This piece closes a toy robot's shoulder from behind. Measure from the axis on which the arm lifts, which runs front to back, with x outward, y backward and z up. The front half has its joint face at y 0, and its shell runs on over this piece, above z 13.5, to y 10.2. From the front half a 5.0 mm pivot pin stands out to y 3.4 through a link's eye that ends at y 2.5, and a 4.2 mm boss stands out to y 0.8 at x 14.4, z 7.4; both take screws from behind, 2 × 8 and 2 × 6 mm. An upright stud on the upper arm turns between the halves at x 10.6, with a neck 7.2 mm across from z −4.4 to −2.1 and a cap 9.4 across and 2 thick. It should turn stiffly. In the car, the opposite shoulder meets this one at y 10.2, and its peg, 2.4 mm across and 4 long, enters at x 7.4, z 9.4 and must be held. Plan for 100,000 a year.

If this half seated all over, the grip on the arm's stud would depend on luck. Its joint face touches the front half only above z 3.6. Below that the joint is relieved by 0.3 mm, so the lower part springs against the stud, where a flat stands 0.07 mm into the neck.

Each screw pulls against a stop. The pivot's boss has a recess 0.8 mm deep that takes the pin's end, and a second recess takes the outer boss. Together they locate the block, and the heads sink below its back.

For the opposite shoulder's peg, two fingers stand out to the meeting plane. They are parted by a 1.6 mm slit that cuts right through the wall behind, so that they can bend, and each nips the peg by up to 0.1 mm.

The block is ABS with a 1.4 mm back. Its screw holes, peg socket and bosses lie front to back, and its half of the stud's socket opens forward, so a two-plate mould forms it without slides.

The model, in CadQuery:

```python
"""Shoulder block left."""

import math
import cadquery as cq

WALL = 1.4
DRAFT = 1.0
CORE_DRAFT = 0.6  # bosses, ribs and bores
SIDE_PLAY = 0.1  # each side of an eye, when its pivot's screw is seated
REGISTER, REGISTER_PLAY = 0.8, 0.06  # a boss enters the other half this far, and locates it
RELIEF = 0.35  # depth of the sunken panel in the back
LEAD = 0.3  # lead-in chamfer of pegs and sockets
PEG_D, PEG_HOLE_D = 2.4, 2.55  # pegs that line up the shells and join the car halves
PEG_BOSS_D, PEG_SLIT, PEG_NIP = 4.2, 1.6, 0.07  # a car peg's socket is slit into two spring fingers
SNUG = 0.05
LIGHT_NIP = 0.07  # the flat in the stud's socket stands this far into the neck
HALVES_GAP = 0.3  # between the two halves of the stud's socket, so that they can spring
CLEAR_D = 2.3
WELL_D = 4.2
BOSS_D, WELL_BOSS_D = 4.2, 6.4
LINK_T = 7.0
LINK_EYE_T = 5.0
FOLD_PIN_D = 5.0
BLOCK_BACK = 7.8
POD_BACK = 10.2
BLOCK_OUTLINE = [(-5.6, -5.6, 5.5), (2.8, -5.6, 4), (4.6, -4.3, 0.6), (13.9, -4.3, 1), (15.5, -2.5, 1), (18.2, 3.5, 3), (18.2, 11, 2), (2.6, 12.4, 2), (-5.6, 3.4, 5)]
BLOCK_MOUTH = [(-9, -9), (4.4, -9), (5.5, 0, 2), (5.3, 9, 1), (4.4, 15), (-9, 15)]  # where the link swings
BLOCK_WEB = [(1.6, -3), (3.6, -4.9), (5.2, -4), (6.6, -4), (6.6, -2.6), (3.2, -1)]  # ties the arm's socket to the pivot's boss
BLOCK_SCREW, BLOCK_PEG = (14.4, 7.4), (7.4, 9.4)
SWIVEL_X = 10.6
SWIVEL_D, SWIVEL_CAP_D, SWIVEL_Z, SWIVEL_L, SWIVEL_CAP_L = 7.2, 9.4, -4.3, 2.2, 2.0
SWIVEL_COLLAR_D = 12.2
PIVOT_SEAT = 2.0


def spot(axis, h, u, v):
    """The point at h along the axis; (u, v) are the other two coordinates in the order x, y, z."""
    return cq.Vector(*{"y": (u, h, v), "z": (u, v, h)}[axis])


def outline(h, corners):
    """A wire across the y axis: a polygon whose corners (x, z, radius) are rounded."""
    points = [cq.Vector(c[0], c[1]) for c in corners]
    bends = []
    for k, (p, c) in enumerate(zip(points, corners)):
        into = (p - points[k - 1]).normalized()
        out = (points[(k + 1) % len(points)] - p).normalized()
        reach = (c[2] if len(c) > 2 else 0) * math.tan(into.getAngle(out) / 2)
        bends.append((p - into * reach, p + out * reach, reach))
    wire = cq.Workplane("XZ", origin=(0, h, 0)).moveTo(bends[0][1].x, bends[0][1].y)
    for start, end, reach in bends[1:] + bends[:1]:
        wire = wire.lineTo(start.x, start.y)
        if reach:
            wire = wire.tangentArcPoint((end.x, end.y), relative=False)
    return wire.close()


def inset(corners, by):
    """The counterclockwise polygon moved inward by one distance."""
    normals = [cq.Vector(a[1] - b[1], b[0] - a[0]).normalized() for a, b in zip(corners, corners[1:] + corners[:1])]
    moved = []
    for k, c in enumerate(corners):
        before, after = normals[k - 1], normals[k]
        shift = (before + after) * (by / (1 + before.dot(after)))
        radius = max(c[2] - math.copysign(by, before.cross(after).z), 0.3)
        moved.append((c[0] + shift.x, c[1] + shift.y, radius))
    return moved


def box(u0, u1, v0, v1, radius=0):
    return [(u0, v0, radius), (u1, v0, radius), (u1, v1, radius), (u0, v1, radius)]


def pad(corners, start, end, draft=DRAFT):
    """Extrudes an outline along y from start to end; it narrows by the draft."""
    return outline(start, corners).extrude(start - end, taper=draft)


def turned(axis, at, steps):
    """Revolves the steps (h, diameter) about the axis through at."""
    aside = spot(axis, 0, math.cos(0.4), math.sin(0.4))
    plane = cq.Plane(origin=spot(axis, 0, *at), xDir=aside, normal=aside.cross(spot(axis, 1, 0, 0)))
    profile = [(0, steps[0][0]), *[(d / 2, h) for h, d in steps], (0, steps[-1][0])]
    return cq.Workplane(plane).polyline(profile).close().revolve(360, (0, 0), (0, 1))


def post(at, start, end, d):
    """A round boss of diameter d at start, which narrows by the draft."""
    tip = d - 2 * abs(end - start) * math.tan(math.radians(CORE_DRAFT))
    return turned("y", at, [(start, d), (end, tip)])


def screw_well(at, face, seat):
    """The sunken seat of a screw's head, with the hole for its shank."""
    way = math.copysign(1, seat - face)
    mouth = WELL_D + 2 * abs(seat - face) * math.tan(math.radians(CORE_DRAFT))
    return turned("y", at, [(face - way * 0.1, mouth), (seat, WELL_D), (seat, CLEAR_D), (seat + way * 2.2, CLEAR_D)])


def register(at, face, d):
    """The recess in which a pin or boss of the other half seats."""
    d, lead = d + REGISTER_PLAY, 0.15
    return turned("y", at, [(face - 0.05, d + 2 * lead + 0.1), (face + lead, d), (face + REGISTER, d)])


def neck_socket(at, foot, top, d, cap_d, cap_l):
    """The socket of a headed stud along z. A flat in each half presses on the stud's neck."""
    flats = cq.Workplane("XY", origin=(*at, foot)).box(2 * d, d - 2 * LIGHT_NIP, top - foot, centered=(True, True, False))
    neck = turned("z", at, [(foot, d + SNUG), (top, d + SNUG)]).intersect(flats)
    return neck.union(turned("z", at, [(foot - 1, d + 2 * LEAD), (foot, d + 2 * LEAD), (foot + LEAD + 0.2, d - 0.4), (top - LEAD - 0.2, d - 0.4), (top, d + 2 * LEAD), (top, cap_d + 0.3), (top + cap_l + 0.3, cap_d + 0.3)]))


def car_socket(body, at, back, root, tip):
    """A car peg's socket: two spring fingers stand from root to tip on a wall that is slit right through, and nip the peg near their tips."""
    grip = PEG_D - 2 * PEG_NIP
    x, z = at
    return (
        body.union(post(at, root - 0.2, tip, PEG_BOSS_D))
        .cut(turned("y", at, [(back - 0.1, PEG_HOLE_D + 2 * LEAD), (back + LEAD, PEG_HOLE_D), (tip - 1.3, PEG_HOLE_D - 0.05), (tip - 0.8, grip), (tip - 0.25, grip), (tip + 0.05, grip + 0.5)]))
        .cut(pad(box(x - 2.6, x + 2.6, z - PEG_SLIT / 2, z + PEG_SLIT / 2, 0.5), back - 0.1, tip + 0.1, 0.5))
    )


def block_hollow(body, depth):
    """The inside of one half of the shoulder block, with its half of the upper arm's socket."""
    collar = turned("z", (SWIVEL_X, 0), [(SWIVEL_Z + 0.15, SWIVEL_COLLAR_D - 0.8), (SWIVEL_Z + 0.6, SWIVEL_COLLAR_D), (0.2, SWIVEL_COLLAR_D), (1.4, SWIVEL_COLLAR_D - 1)])
    collar = collar.intersect(pad(box(SWIVEL_X + 1, 20, -9, 9), 0, 8, 0))
    return (
        body.union(collar)
        .cut(pad(inset(BLOCK_OUTLINE, 1.3), 0, depth))
        .cut(pad(BLOCK_MOUTH, 0, depth - 0.05))
        .union(pad(box(SWIVEL_X - 5.2, SWIVEL_X + 3.9, SWIVEL_Z + 0.8, SWIVEL_Z + SWIVEL_L + 0.06), depth + 0.2, 0, CORE_DRAFT))
        .union(pad(BLOCK_WEB, depth + 0.2, LINK_T / 2 + 0.3, CORE_DRAFT))
        .union(pad(box(BLOCK_SCREW[0] - 2.3, 17.5, BLOCK_SCREW[1] - 2.3, 10.8, 0.8), depth + 0.2, 0, CORE_DRAFT))  # corner that takes the screw
        .cut(neck_socket((SWIVEL_X, 0), SWIVEL_Z, SWIVEL_Z + SWIVEL_L - 0.05, SWIVEL_D, SWIVEL_CAP_D, SWIVEL_CAP_L))
    )


def make_shoulder_block():
    cheek = LINK_EYE_T / 2 + SIDE_PLAY
    block = pad(BLOCK_OUTLINE, 0, BLOCK_BACK).faces(">Y").edges().fillet(0.5)
    block = block.union(turned("y", (0, 0), [(BLOCK_BACK - 1, 10.6), (BLOCK_BACK + 0.4, 10.5), (BLOCK_BACK + 0.7, 9.9), (BLOCK_BACK + 0.7, 8.2), (BLOCK_BACK - 0.2, 7.6)]))
    block = block_hollow(block, BLOCK_BACK - WALL)
    block = (
        block.union(post((0, 0), BLOCK_BACK - 1, cheek, FOLD_PIN_D + 2.8))
        .cut(register((0, 0), cheek, FOLD_PIN_D))
        .cut(screw_well((0, 0), BLOCK_BACK + 1, cheek + PIVOT_SEAT))
        .union(post(BLOCK_SCREW, BLOCK_BACK - 1, 0, WELL_BOSS_D))
        .cut(pad(box(-9, 20, -9, 3.6), -1, HALVES_GAP, 0))  # it seats on the front half above this, and springs below, where it nips the upper arm's stud
        .cut(pad(box(10.8, 15, 0.3, 2.9, 0.3), BLOCK_BACK + 1, BLOCK_BACK - RELIEF))  # sunken panel
        .cut(register(BLOCK_SCREW, 0, BOSS_D))
        .cut(screw_well(BLOCK_SCREW, BLOCK_BACK, PIVOT_SEAT))
    )
    return car_socket(block, BLOCK_PEG, BLOCK_BACK - WALL, BLOCK_BACK, POD_BACK)


result = make_shoulder_block()
```
